- Closes the back of a robot's 78 mm ball head, and comes off in a workshop without visible screws.
- Datum: ball centre, z out of the face, y up it.
- Front shell: seam at z 0, inner step of radius 37.65, 2 deep.
- Frame's barbs, 3.4 mm wide: radius 35.8 at 72/108°, 35.7 at 237/303°; backs near z 5.2. Outside them there is room to radius 37.
- Neck: 20 mm across, upright; the head leans back 25° on it and nods 5° down, 15° up. The seat hides only what lies within 42° of straight down.
- Speaker: 23 mm, facing back, on a gasket of 26.6 × 18 × 2 mm, front at z -33.2. Its box sits at z -27.4, with 1.7 mm screws at radius 16.5, 135/315°.
- Antenna: 24 × 8 mm, stuck inside.
- Hands, -20 to 60 °C; 30,000 a year.

The cap is a PC-ABS shell, 1.8 mm thick, with a lip that centres it in the front shell. Four loops on the seam snap over the frame's barbs, so no screw shows.

Each loop is 1 mm thick and free from z -2.8, about 8 mm below its barb. Springing 0.6 mm strains it by 3 × 1 × 0.6 / (2 × 8²) = 1.4 %, which PC-ABS takes for the few times that the cap comes off. Two slides form their windows.

The neck opening runs out to the seam, where it is 24 mm wide, so the cap can pass the head's own stem, which turns inside the neck. Its rear edge lies 36 degrees from straight down, or 41 with the head nodded down, just inside the seat's 42. Nodded fully up, its front corners reach 43 and just show. The cap goes on and comes off only with the head out of its seat: in place, it meets the seat after about 0.7 mm, with its loops still on the barbs.

Sound leaves through 19 holes of 1.3 mm. Two raised rings press the gasket to 1.3 mm, one under the speaker and one under the rim of its box.

The part in CadQuery (millimetres):

```python
"""Rear cap."""

import cadquery as cq
from math import cos, degrees, radians, sin, sqrt, tan

WALL = 1.8
DRAFT, CORE_DRAFT = 1, 0.6
SEAM_GAP = 0.2
SMALL_PILOT = 1.35
SMALL_BOSS = 3.7
BALL_R = 39
ROOM_R = BALL_R - WALL
HEAD_LIP_R, HEAD_LIP_H = (36.5, 37.5), 2
SNAP_ANGLES = (72, 108, 237, 303)
SNAP_R = 35.2
SNAP_T = 1
SNAP_W = 8.6
SNAP_ROOT = -2.8
SNAP_TOP = 6.6
BARB_W, UPPER_BARB, LOWER_BARB = 3.4, (0.6, 0.15), (0.5, 0.35)  # how far each reaches into its loop, and how far its back falls
BARBS = {angle: UPPER_BARB if angle < 180 else LOWER_BARB for angle in SNAP_ANGLES}
SNAP_WINDOW, SNAP_ARC = BARB_W + 0.5, degrees(SNAP_W / SNAP_R)
NECK_W, NECK_Y, NECK_CORNER, NECK_DRAFT = 25, -16.8, 8, 3
FRAME_R = 35
FRAME_Z = 3.8
FRAME_T = 1.6
FRAME_TOP = FRAME_Z + FRAME_T
SPEAKER_Z = -33.2
GASKET_T = 2
GASKET_SQUEEZE = 0.7
SEAL_RINGS = (10.2, 12.1)
SEAL_RING_W = 0.9
BOX_Z = -27.4
BOX_SCREW_R = 16.5
BOX_SCREW_ANGLES = (135, 315)
GRILLE_PITCH, GRILLE_HOLE_D = 3.4, 1.3
UP = (True, True, False)


def polar(r, angle):
    return (r * cos(radians(angle)), r * sin(radians(angle)))


def ring_of(r, angles):
    return [polar(r, a) for a in angles]


def post(d, tip, root, draft=DRAFT):
    """A drafted round post, d across at its tip."""
    radii = (d / 2, d / 2 + abs(root - tip) * tan(radians(draft)))
    bottom, top = radii if tip < root else radii[::-1]
    return cq.Workplane(obj=cq.Solid.makeCone(bottom, top, abs(root - tip), cq.Vector(0, 0, min(tip, root))))


def pilot(d, mouth, floor):
    """A cored hole for a thread-forming screw, d across at half its depth."""
    return post(d - abs(floor - mouth) * tan(radians(CORE_DRAFT)), floor, mouth, CORE_DRAFT)


def spun(points, arc=360, start=0):
    """The solid that an outline of (radius, z) points sweeps about z."""
    solid = cq.Workplane("XZ").polyline(points).close().revolve(arc, (0, 0, 0), (0, 1, 0))
    return solid.rotate((0, 0, 0), (0, 0, 1), start)


SNAP_WINDOWS = [(*polar(SNAP_R + reach / 2, angle), FRAME_TOP - drop * (SNAP_R - FRAME_R) / (SNAP_R + reach - FRAME_R)) for angle, (reach, drop) in BARBS.items()]
GRILLE = [(GRILLE_PITCH * (i + j / 2), GRILLE_PITCH * j * sqrt(3) / 2) for i in range(-2, 3) for j in range(-2, 3) if abs(i + j) <= 2]


def neck_opening():
    outline = cq.Sketch().rect(NECK_W, BALL_R).vertices().fillet(NECK_CORNER)
    return (
        cq.Workplane("XY", origin=(0, NECK_Y - BALL_R / 2, SNAP_TOP))
        .placeSketch(outline)
        .extrude(-BALL_R - SNAP_TOP, taper=NECK_DRAFT)
    )


def make_rear_cap():
    rim_z = -SEAM_GAP / 2
    below_rim = cq.Workplane("XY", origin=(0, 0, -BALL_R - 1)).circle(BALL_R + 1).extrude(rim_z + BALL_R + 1)
    cap = (
        cq.Workplane("XY")
        .sphere(BALL_R)
        .intersect(below_rim)
        .union(post(2 * HEAD_LIP_R[1] - 0.1, HEAD_LIP_H, rim_z))
    )

    # the room inside, round its bosses and ribs
    room = cq.Workplane("XY").sphere(ROOM_R).intersect(post(2 * HEAD_LIP_R[0] - 1.4, -BALL_R, HEAD_LIP_H + 1))
    for x, y in ring_of(BOX_SCREW_R, BOX_SCREW_ANGLES):
        room = room.cut(post(SMALL_BOSS, BOX_Z, -BALL_R, 0.6).translate((x, y, 0)))
    seat_z = SPEAKER_Z - GASKET_T + GASKET_SQUEEZE
    for r in SEAL_RINGS:  # they press the gasket on the speaker's rim and on its box's
        room = room.cut(spun([(r - 0.1, -BALL_R), (r + SEAL_RING_W + 0.1, -BALL_R), (r + SEAL_RING_W, seat_z), (r, seat_z)]))
    cap = cap.cut(room)

    # four snap loops on pads, set free from the wall down to their roots
    loop = [(SNAP_R - 0.25, -13.8), (ROOM_R + 0.1, -5), (ROOM_R + 0.1, SNAP_ROOT), (SNAP_R + SNAP_T, SNAP_ROOT),
            (SNAP_R + SNAP_T - 0.1, SNAP_TOP), (SNAP_R + 0.3, SNAP_TOP), (SNAP_R, SNAP_TOP - 0.6)]
    pocket = [(SNAP_R, SNAP_ROOT), (ROOM_R + 0.05, SNAP_ROOT), (ROOM_R + 0.1, rim_z), (SNAP_R, rim_z)]
    lip_gap = cq.Workplane("XY", origin=(HEAD_LIP_R[1], 0, rim_z)).box(6, SNAP_W + 3, SNAP_TOP, centered=UP)
    for angle in SNAP_ANGLES:
        cap = (
            cap.cut(lip_gap.rotate((0, 0, 0), (0, 0, 1), angle))
            .cut(spun(pocket, SNAP_ARC + 3, angle - SNAP_ARC / 2 - 1.5))
            .union(spun(loop, SNAP_ARC, angle - SNAP_ARC / 2))
        )
    for x, y, latch_z in SNAP_WINDOWS:
        cap = cap.cut(cq.Workplane("XY", origin=(x, y, rim_z)).box(SNAP_WINDOW, 5, latch_z - rim_z, centered=UP))
    cap = cap.cut(neck_opening())

    # loudspeaker grille
    cap = cap.cut(
        cq.Workplane("XY", origin=(0, 0, -BALL_R - 1))
        .pushPoints(GRILLE)
        .circle(GRILLE_HOLE_D / 2)
        .extrude(BALL_R + 1 - ROOM_R + 1.5)
    )
    for x, y in ring_of(BOX_SCREW_R, BOX_SCREW_ANGLES):
        cap = cap.cut(pilot(SMALL_PILOT, BOX_Z, WALL - sqrt(BALL_R**2 - BOX_SCREW_R**2)).translate((x, y, 0)))
    return cap


result = make_rear_cap()
```
